A small linear actuator raises the cutters of a mower. Its foot must swing on something fixed to one side of a 4.76 mm aluminium plate, and that is your part.

The plate has a 9 mm hole and is free on both sides. Measured from the plate's face, the actuator's centre line lies 19.2 mm out. Its foot is an eye of 8 mm bore and 14 mm width; the body behind it is 34 mm in diameter and must not touch the plate. The actuator pushes and pulls with 500 N, across the pin, and swings by a few degrees at each change of height. It has to come off for service without disturbing the joint at the plate. Wet grass and hose water get there. We need 150 a year.

The pin hangs out from one plate, so it must be clamped firmly at its foot. I turn it from 303 stainless, with an M8 thread for a lock nut behind the plate.

A collar of 16 mm diameter and 12 mm length sets the eye's distance, which keeps the actuator's body 2.2 mm off the plate. The journal is 8 mm in diameter and 14.4 mm long, so the eye has 0.4 mm of play. A groove beyond it takes a clip, and the actuator comes off without loosening the nut.

At the journal's root the load gives 500 × 7.2 = 3.6 Nm, or 72 MPa. At the plate it gives 9.6 Nm. A clamp force of 3.7 kN keeps the collar's whole face pressed on, and puts about 120 MPa into the 6.2 mm relief. That relief is 2.65 mm long and stays within the plate, so the collar seats flat.

A plain round pin couldn't be held while the nut is tightened. The clamp force takes about 0.2 × 3.7 kN × 8 mm = 6 Nm, on top of the lock nut's own drag, and the pin would turn with the nut. So the collar has two milled flats, 13 mm across and 7 mm long from the eye's end, for a spanner. The 5 mm next to the plate stay round, so the face there keeps its full size.

CAD program (build123d, mm):

```python
"""Foot pin."""

import math
from build123d import *

PIN_D = 8


def outline(corners, inset=0.0, plane=Plane.XY):
    """A face through anticlockwise corners (u, v) or (u, v, radius), drawn in by inset."""
    spots = [Vector(*c[:2]) for c in corners]
    turns = []
    for corner, a, b, c in zip(corners, spots[-1:] + spots, spots, spots[1:] + spots[:1]):
        u, v = (b - a).normalized(), (c - b).normalized()
        n, m = Vector(-u.Y, u.X), Vector(-v.Y, v.X)
        turn = math.atan2(u.cross(v).Z, u.dot(v))
        r = math.copysign(corner[2], turn) if len(corner) > 2 else 0
        if r:
            centre = b - u * r * math.tan(turn / 2) + n * r
            turns.append([centre - way * (r - inset) for way in (n, (n + m).normalized(), m)])
        else:
            turns.append([b + (n + m) * inset / (1 + n.dot(m))])
    edges = []
    for here, ahead in zip(turns, turns[1:] + turns[:1]):
        if len(here) == 3:
            edges.append(Edge.make_three_point_arc(*here))
        if (ahead[0] - here[-1]).length > 1e-6:
            edges.append(Edge.make_line(here[-1], ahead[0]))
    return plane * Face(Wire(edges))


def section(corners, inset=0.0):
    """Half a section (radius, z) of a round piece."""
    return outline(corners, inset, Plane.XZ)


FOOT_COLLAR, FOOT_JOURNAL, FOOT_THREAD, FOOT_RELIEF = (16, 12), 14.4, 16, 2.65
FOOT_FLATS = (13, 7)  # across, and length from the eye's end


def foot_pin_profile():
    """The actuator's foot turns on it. Its collar bears on the plate at z = 0."""
    r, (d, z), relief = PIN_D / 2, FOOT_COLLAR, PIN_D / 2 - 0.9
    clip, end = z + FOOT_JOURNAL, z + FOOT_JOURNAL + 3.5
    return [(0, -FOOT_THREAD), (r - 0.8, -FOOT_THREAD), (r, 0.8 - FOOT_THREAD), (r, -FOOT_RELIEF), (relief, -FOOT_RELIEF), (relief, 0), (d / 2, 0), (d / 2, z - 0.5), (d / 2 - 0.5, z), (r, z),
            (r, clip), (r - 1, clip), (r - 1, clip + 0.8), (r, clip + 0.8), (r, end - 0.5), (r - 0.5, end), (0, end)]


profile = foot_pin_profile()

with BuildPart() as part:
    revolve(section(profile), Axis.Z)
    with Locations((0, 0, FOOT_COLLAR[1])), GridLocations(FOOT_FLATS[0] + 10, 0, 2, 1):  # a spanner holds the pin here against the nut
        Box(10, 20, FOOT_FLATS[1], align=(Align.CENTER, Align.CENTER, Align.MAX), mode=Mode.SUBTRACT)

result = part.part
```
